- Clamps an end cap to the barrel of a pneumatic cylinder, and also offers the machine builder an M6 mounting thread on the same axis.
- Datum: the floor of the cap's pocket, on which it bears. The pocket is 22 mm deep up to the mounting face, 10 mm wide at the mouth and 9.2 mm at the floor. Nothing may stand above the mounting face.
- Below the floor: a 6.4 mm hole through 6 mm of cast aluminium, then an M6 thread in the barrel, 16 mm deep.
- The mounting thread must be usable to at least 16 mm below the mounting face.
- It is tightened to 4 N m with a 6 mm hexagon key from the mounting side.
- Air pulls with up to 0.56 kN per screw; the mounting adds about 0.24 kN.
- Wash water and cleaners reach it.
- 160,000 are needed a year.

At 160,000 a year this shape is cold-headed in 304 with its flange and socket, thread-rolled, then drilled and tapped.

The head is 21.5 mm long and ends 0.5 mm below the mounting face. The socket takes 4 mm, and M6 thread follows down to 17.5 mm, which is 18 mm below the face. The socket is 6.1 mm across flats, so the mounting screw passes through it. Two hexagons at 30 degrees let the key enter in twelve positions. The drill stops 2.5 mm above the bearing face and leaves solid metal there.

The 8.7 mm flange clears the 9.2 mm pocket floor. 4 N m gives about 4 / (0.2 × 0.006) = 3.3 kN, six times the pull of the air. On 24.6 mm² of cap that is 136 MPa, not far below the yield of die-cast aluminium, so the flange is about as wide as the pocket allows.

The 19 mm shank puts 13 mm into the barrel.

The model, in build123d:

```python
"""Cap screw. Its origin is the face that bears on the cap."""

from build123d import *

m6, m6_core, m6_blank = 6, 5, 5.35
head_d, socket_af = 8.5, 6.1                                  # ISO 4762: the socket for a 6 key of ISO 2936
head_length, shank_length, shank_neck = 21.5, 19, 1.5
flange_d, flange_height = 8.7, 1.5                            # bears on the floor of the cast pocket, clear of its drafted wall
socket_depth, mount_thread, mount_drill = 4, 17.5, 19         # ISO 15552: BG 16, and the tap's lead


def half_section(points):
    """The half section of a round piece, from (diameter, z) corners; a third number rounds a corner."""
    with BuildSketch(Plane.XZ) as sketch:
        with BuildLine():
            Polyline([(d / 2, z) for d, z, *_ in points], close=True)
        make_face()
        for d, z, r in [point for point in points if len(point) == 3]:
            fillet(sketch.vertices().sort_by_distance((d / 2, z, 0))[0], r)
    return sketch.sketch


def socket_outline():
    """Two hexagons, 30 degrees apart."""
    with BuildSketch() as sketch:
        for turn in (0, 30):
            RegularPolygon(socket_af / 2, 6, major_radius=False, rotation=turn)
    return sketch.sketch


def screw_head_outline():
    return [(flange_d - 0.2, 0), (flange_d, 0.1), (flange_d, flange_height), (head_d, flange_height + 1), (head_d, head_length - 0.2), (head_d - 0.4, head_length), (0, head_length)]


socket = Pos(0, 0, head_length) * socket_outline()
with BuildPart() as screw:
    revolve(half_section([(0, -shank_length), (m6 - 1.4, -shank_length), (m6, -shank_length + 0.7), (m6, -shank_neck), (m6_blank, -shank_neck), (m6_blank, 0),
                          *screw_head_outline()]), Axis.Z)
    extrude(socket, socket_depth, dir=(0, 0, -1), mode=Mode.SUBTRACT)
    with Locations((0, 0, head_length)):
        CounterBoreHole(m6_core / 2, m6 / 2, mount_thread, mount_drill)

result = screw.part
```
